Front wall of the hopper that gathers falling tablets in a pouch packer. Datum: x from the cabinet's middle, y back from its front, z from the floor, in mm.
- Outlet: front edge at y 350, z 470, from x -105 to -35.
- Side walls rise from there at 45° to x ±382.5, then upright to z 948.
- Tablets also fall from above at y 134 to 159.
- Feeder units and their cables fill the space up to y 240 between z 585 and 820, and up to y 200 as high as z 870.
- Three feeder spouts, 32 wide, reach in to y 273 at x -282.5, -139.5 and 3.5, between z 688 and 727. They slide out forward.
- A tray chute ends at y 248.5: its floor is at z 641, x 89 to 112, and its right side rises to x 177, z 689.
- Two sheets under the tray slide back to y 241.5, at z 833 to 834.5, x 178 to 202 and 251 to 275.
- No surface under falling tablets flatter than 45°.
- Dust; wiped clean. 150 a year.

Tablets must slide off this wall, and the feeders must fit in front of it. It is therefore one strip of 1 mm 304, laser cut and bent twice.

From the outlet it rises at 45° to y 250, stands upright from z 570 to 828 behind the feeder cables, then leans forward at 45° to y 130. There it catches the foremost drops, at y 134. The tray's sheets, drawn fully back, clear this slope by only 0.9 mm, so the upper bend must lie within 0.5 mm of its place.

Three windows, 36 x 57 mm, leave 2 mm beside each spout and 3 mm below its tip, so a feeder can be drawn out. A fourth, with a sloping edge, follows the tray chute.

The side edges follow the side walls and stop 1.15 mm inside their mid-planes, measured along x. The wall fits between them with a gap of up to 0.65 mm and is welded from outside. The weld must fill the gap right through, and its root must then be polished flush, so that the tablet side is smooth and no dust lodges there.

CAD program (FreeCAD, mm):

```python
"""Hopper front."""

import math
import FreeCAD as App
import Part
from FreeCAD import Vector

SIDE_RAIL_X = (383, 408)
SMALL_SLIDE = (175, 27, 12.7)
HOPPER_T, HOPPER_TOP, HOPPER_FOOT = 1, 948, 470
OUTLET_X, FILM_Y, OUTLET = -70, 385, 70
HOPPER_HALF = SIDE_RAIL_X[0] - HOPPER_T / 2
HOPPER_WALL_Y = 250
HOPPER_LEFT = ((OUTLET_X - OUTLET / 2, HOPPER_FOOT), (-HOPPER_HALF, HOPPER_FOOT + HOPPER_HALF + OUTLET_X - OUTLET / 2), (-HOPPER_HALF, HOPPER_TOP))
HOPPER_RIGHT = ((OUTLET_X + OUTLET / 2, HOPPER_FOOT), (HOPPER_HALF, HOPPER_FOOT + HOPPER_HALF - OUTLET_X - OUTLET / 2), (HOPPER_HALF, HOPPER_TOP))
HOPPER_FRONT = ((FILM_Y - OUTLET / 2, HOPPER_FOOT), (HOPPER_WALL_Y, 570), (HOPPER_WALL_Y, 828), (130, HOPPER_TOP))
FEEDER_PITCH = 143
FEEDER_X = [-139.5 + FEEDER_PITCH * k for k in (-1, 0, 1)]
SPOUT = (30, 122, 24)
SPOUT_WINDOW = (685, 742)
TRAY_X = 226.5
TRAY_HALF = 125
BRIDGE_HALF = TRAY_HALF + SMALL_SLIDE[2]
TRAY_CHUTE_FOOT = (112, 641)  # x, z of its lowest corner at the hopper
Z = Vector(0, 0, 1)


def about(half, middle=0):
    return middle - half, middle + half


def rectangle(us, vs):
    return [(us[0], vs[0]), (us[1], vs[0]), (us[1], vs[1]), (us[0], vs[1])]


def polygon(points):
    """A face through points."""
    return Part.Face(Part.makePolygon(points + points[:1]))


def prism(corners, span, r):
    """An outline through corners (x, z) extruded along y, its corners rounded."""
    solid = polygon([Vector(x, span[0], z) for x, z in corners]).extrude(Vector(0, span[1] - span[0], 0))
    return solid.makeFillet(r, [e for e in solid.Edges if e.BoundBox.YLength > 1])


def wall_at(path, z):
    """Where a hopper wall stands at a height."""
    (u0, z0), (u1, z1) = next((pair for pair in zip(path, path[1:]) if z <= pair[1][1]), path[-2:])
    return u0 + (u1 - u0) * (z - z0) / (z1 - z0)


def hopper_wall(path, low, high, margin):
    """A wall along its path (y, z), cut square to the sheet, that ends margin beyond the walls low and high."""
    t, points = HOPPER_T, [Vector(u, v, 0) for u, v in path]
    ways = [(b - a).normalize() for a, b in zip(points, points[1:])]
    cuts = [0, *(1.5 * t * math.tan(a.getAngle(b) / 2) for a, b in zip(ways, ways[1:])), 0]

    def ends(z):
        return wall_at(low, z) - margin, wall_at(high, z) + margin

    def at(p, x):
        return Vector(x, p.x, p.y)

    parts = []
    for k, way in enumerate(ways):
        start, end, side = points[k] + way * cuts[k], points[k + 1] - way * cuts[k + 1], Z.cross(way) * (t / 2)
        first = points[k].y if k else start.y
        rims = []
        for n, wall in enumerate((low, high)):
            knees = [start + way * ((z - start.y) / way.y) for _, z in wall[1:-1] if start.y + 3 < z < end.y - 3]
            rims.append([at(p - side, ends(z)[n]) for p, z in [(start, first), *((p, p.y) for p in knees), (end, points[k + 1].y)]])
        parts.append(polygon(rims[0] + rims[1][::-1]).extrude(at(side * 2, 0)))
        if k + 1 < len(ways):
            turn = math.copysign(1, way.cross(ways[k + 1]).z)
            centre, span = end + side * (3 * turn), ends(points[k + 1].y)
            section = polygon([at(end + side * a, span[b]) for a, b in ((-1, 0), (1, 0), (1, 1), (-1, 1))])
            axis = at(way, 0).cross(at(ways[k + 1], 0)).normalize()
            parts.append(section.revolve(at(centre, 0), axis, math.degrees(way.getAngle(ways[k + 1]))))
    return parts[0].multiFuse(parts[1:]).removeSplitter()


wall = hopper_wall(HOPPER_FRONT, HOPPER_LEFT, HOPPER_RIGHT, -1.15)
for x in FEEDER_X:
    wall = wall.cut(prism(rectangle(about(SPOUT[0] / 2 + 3, x), SPOUT_WINDOW), about(2, HOPPER_WALL_Y), 2))
x, z = TRAY_CHUTE_FOOT
wall = wall.cut(prism([(TRAY_X - BRIDGE_HALF, z - 3), (x - 2, z - 3), (x + 68, z + 52), (TRAY_X - BRIDGE_HALF, z + 52)], about(2, HOPPER_WALL_Y), 2))

result = wall
Part.show(result)
```
